This is the bottom of a four-port SFP+ cage, and it also has to latch the modules. Annual need: 80,000.

Measure from the floor's underside at the middle of the mouth, y inward. Ports lie at x = ±7.125 and ±21.375. The roof's inner face is 9.2 up.

The catch of each port must stand at most 8.3 below the roof, so that it presses on a module wherever that lies. The module's post needs an opening 3 wide and 3.2 long, whose front edge is 2.2 behind the mouth. A passing post pushes the catch down about 1 mm; 1.4 is free below the datum. Once caught, a module may be pulled with 90 N.

The cage's walls stand at x = 0, ±14.25 and ±28.5. They are 0.25 thick and send pins with 1.6 wide shoulders down at y = 23, 29 and 35. A connector begins at y = 38.4. Spring fingers are welded underneath, from 3.15 to each side of every port's middle.

Floor and catches can be one sheet if the sheet is a spring. I use 301 spring-hard stainless, 0.25 thick, stamped and formed in one die, then nickel plated after the cage is welded.

Each catch is a tongue 5 wide and 17 long, rooted at the rear, so a pull on the module puts it in tension. Beside the opening two strips of 1 mm remain: 90 / (2 x 1 x 0.25) = 180 MPa of tension. The tongue's rise adds bending, so the hold needs a test. Pushed down 1 mm at its crest, 16 from the root, the tongue needs about 0.9 N and sees about 280 MPa. Soft stainless would take a set.

The tongue rises about 0.73 into the port, which puts its top 8.2 below the roof. A lip turned down at the mouth leads the post up onto it. Bends have an inside radius of 1 mm, four thicknesses, because hard strip cracks at tighter ones.

Slits of 0.5 free the tongue and stay clear of the fingers. Slots 0.4 x 1.8 pass the pins, and the sheet ends at 37.5, ahead of the connector.

The model, in CadQuery:

```python
"""Cage floor."""

import math
import cadquery as cq

PORT_PITCH = 14.25
CAGE_T = 0.25
PORT_X = [PORT_PITCH * (k - 1.5) for k in range(4)]
WALL_X = [PORT_PITCH * (k - 2) for k in range(5)]
CAGE_W = 4 * PORT_PITCH + CAGE_T
FLOOR_L = 37.5
PIN_Y = (23, 29, 35, 44)
PIN_SHOULDER = 1.6
SLOT_W = 0.4
LATCH_W, LATCH_L, LATCH_SLIT, LATCH_EYE, LATCH_CATCH = 5, 17, 0.5, (3, 3.2), 2.2  # takes the SFP module's latch post
LATCH_RISE = 0.75  # INF-8074i: 8.3 at most from the tongue to the roof, so that it presses on a module of 8.5 wherever that lies
LATCH_LIP = 1.1
LATCH_CUT = LATCH_W + 2 * LATCH_SLIT
HARD_RADIUS = 4  # inside bend radius of tongues and fingers, in thicknesses of their hard strip
BACK = (True, False, False)


def strip(plane, width, *middle, t, radius):
    """Sheet along a middle line, half its width to each side of the plane; the inside radius is in thicknesses."""
    points = [cq.Vector(*point) for point in middle]
    up = cq.Vector(0, 0, t / 2)
    start = points[0] - up.cross((points[1] - points[0]).normalized())
    bent = cq.Workplane(plane).moveTo(start.x, start.y)
    for path in (points, points[::-1]):  # out along one face, back along the other
        ways = [(b - a).normalized() for a, b in zip(path, path[1:])]
        at = path[0] + up.cross(ways[0])
        bent = bent.lineTo(at.x, at.y)
        for corner, before, after in zip(path[1:], ways, ways[1:]):
            setback = (radius + 0.5) * t * math.tan(before.getAngle(after) / 2)
            at = corner - before * setback + up.cross(before)
            end = corner + after * setback + up.cross(after)
            bent = bent.lineTo(at.x, at.y).tangentArcPoint((end.x, end.y), relative=False)
        at = path[-1] + up.cross(ways[-1])
        bent = bent.lineTo(at.x, at.y)
    return bent.close().extrude(width / 2, both=True)


m = CAGE_T / 2
crest = m + LATCH_RISE

slots = (
    cq.Workplane("XY")
    .pushPoints([(x, y) for x in WALL_X for y in PIN_Y])
    .rect(SLOT_W, PIN_SHOULDER + 0.2)
    .extrude(CAGE_T)
)
latch_cuts = (
    cq.Workplane("XY")
    .pushPoints([(x, 0) for x in PORT_X])
    .rect(LATCH_CUT, 2 * LATCH_L)
    .extrude(CAGE_T)
)
floor = cq.Workplane("XY").box(CAGE_W, FLOOR_L, CAGE_T, centered=BACK).cut(slots).cut(latch_cuts)

# spring tongue, bent up into the port, with a lead-in lip and an eye
eye = cq.Workplane("XY", origin=(0, LATCH_CATCH, 0)).box(*LATCH_EYE, CAGE_T + LATCH_RISE, centered=BACK)
tongue = strip(
    "YZ", LATCH_W, (-0.7, crest - LATCH_LIP), (0.9, crest), (LATCH_L - 0.5, m), (LATCH_L, m), t=CAGE_T, radius=HARD_RADIUS
).cut(eye)
for x in PORT_X:
    floor = floor.union(tongue.translate((x, 0, 0)))

result = floor
```
